This white cover closes the top of a robot's tail, 520 mm wide, from a seam 345 mm behind the drive axle to about 640 mm, with its roof 322 mm above the floor to meet the next cover and its lower edge at 266. It carries an emergency stop on the centre line 510 mm behind the axle, which needs a 22.3 mm panel hole and rises 37 mm from its seat, and two 19 mm push buttons; a flat palm must reach the stop, yet a cart whose underside is 335 mm above the floor passes over it, and when parked this cart covers everything up to 440 mm behind the axle. People step on the roof with 800 N, which pillars 49 mm high, standing on a plate at 270 mm, take from below; 200 covers are needed a year.

The stop button has to stand above the roof for a palm but below 335 mm for the cart. I sink its seat by 30 mm into a dish, so its top is at 292 + 37 = 329 mm: 7 above the roof and 6 under the cart.

At 200 a year I vacuum-form the hood from ABS, with one tool and a routed edge, then paint it white. That asks for draft and soft corners. The walls lean 2°, the top edge is rounded by 8 mm and the corners by 122. The dish narrows from 86 mm at the roof to 62 at its floor, so the sheet isn't drawn too thin.

The wall is 3 mm, which puts its underside at 319 mm, right on the pillars. The two push buttons sit 525 mm behind the axle and 175 to each side, in 19.2 mm holes. There they are in the open behind a parked cart.

CAD program (build123d, mm):

```python
"""Tail hood."""

import functools
import math
from build123d import *

BODY_W, BODY_TOP, GROUND = 520, 322, 35
WALL, DRAFT = 3, 2  # vacuum-formed ABS; the walls' draft is in degrees
HOOD_Z, HOOD_NOSE, HOOD_R, HOOD_EDGE, SEAM_Y = 266, 640, 122, 8, 345
STOP_Y, DISH_D, DISH_FLOOR_D, DISH_DEEP = 510, 86, 62, 30
STOP_HOLE = 22.3
BUTTON_HOLE = 19.2
TAIL_BUTTONS_AT = [(s * 175, -525) for s in (-1, 1)]  # start and brake release: in the open, behind the cart
UP = (Align.CENTER, Align.CENTER, Align.MIN)
Z = Vector(0, 0, 1)


def at(point, way=Z, x=None):
    """A place whose z axis points along way."""
    return Location(Plane(point, x_dir=x, z_dir=way))


def outline(corners, plane=Plane.XY):
    """A closed outline; a third number rounds that corner."""
    with BuildSketch() as sketch:
        Polygon(*[c[:2] for c in corners], align=None)
        for radius in sorted({c[2] for c in corners if len(c) > 2}):
            spots = [Vector(c[:2]) for c in corners if c[2:] == (radius,)]
            fillet([v for v in sketch.vertices() if any((Vector(v) - s).length < 1e-6 for s in spots)], radius)
    return plane * sketch.sketch


def mirrored(half):
    """The corners of an outline that is symmetric about its second axis."""
    return [*half, *[(-c[0], *c[1:]) for c in reversed(half) if c[0]]]


def rod(spots, d, length, way=Z, mode=Mode.ADD):
    with Locations(*[at(p, way) for p in spots]):
        Cylinder(d / 2, length, align=UP, mode=mode)


def drill(spots, d, depth, way=-Z):
    rod(spots, d, depth, way, Mode.SUBTRACT)


def lean(z):
    return (z - GROUND) * math.tan(math.radians(DRAFT))


def rim(edges, z, end):
    """The edges at a height, without those of the open end."""
    return edges.filter_by(lambda e: abs(e.center().Z - z) < 0.01 and e.center().Y < -end - 20)


def hood_plan(z, inset, end):
    inset += lean(z) - lean(HOOD_Z)
    return outline(mirrored([(BODY_W / 2 - inset, inset - HOOD_NOSE, HOOD_R - inset), (BODY_W / 2 - inset, -end)]), Plane.XY.offset(z))


@functools.cache
def hood_body(inset=0, foot=HOOD_Z, end=SEAM_Y - 20):
    """The hood as a solid, with the dish for the stop button."""
    top = BODY_TOP - inset
    with BuildPart() as body:
        extrude(hood_plan(foot, inset, end), top - foot, taper=DRAFT)
        fillet(rim(body.edges(), top, end), HOOD_EDGE - inset)
        grow = inset * 0.7
        dish = [(0, top - DISH_DEEP), (DISH_FLOOR_D / 2 + grow, top - DISH_DEEP, 4 + inset), (DISH_D / 2 + grow, top, 7 - inset), (DISH_D, top), (DISH_D, top + 5), (0, top + 5)]
        revolve(outline(dish, Plane.XZ.offset(STOP_Y)), Axis((0, -STOP_Y, 0), Z), mode=Mode.SUBTRACT)
    return body.part


buttons_at = TAIL_BUTTONS_AT

with BuildPart() as hood:
    add(hood_body())
    add(hood_body(WALL, HOOD_Z - 5, SEAM_Y - 30), mode=Mode.SUBTRACT)
    split(bisect_by=Plane.XZ.offset(SEAM_Y + 0.5))
    drill([(0, -STOP_Y, BODY_TOP)], STOP_HOLE, 2 * DISH_DEEP)
    drill([(*p, BODY_TOP) for p in buttons_at], BUTTON_HOLE, WALL)

result = hood.part
```
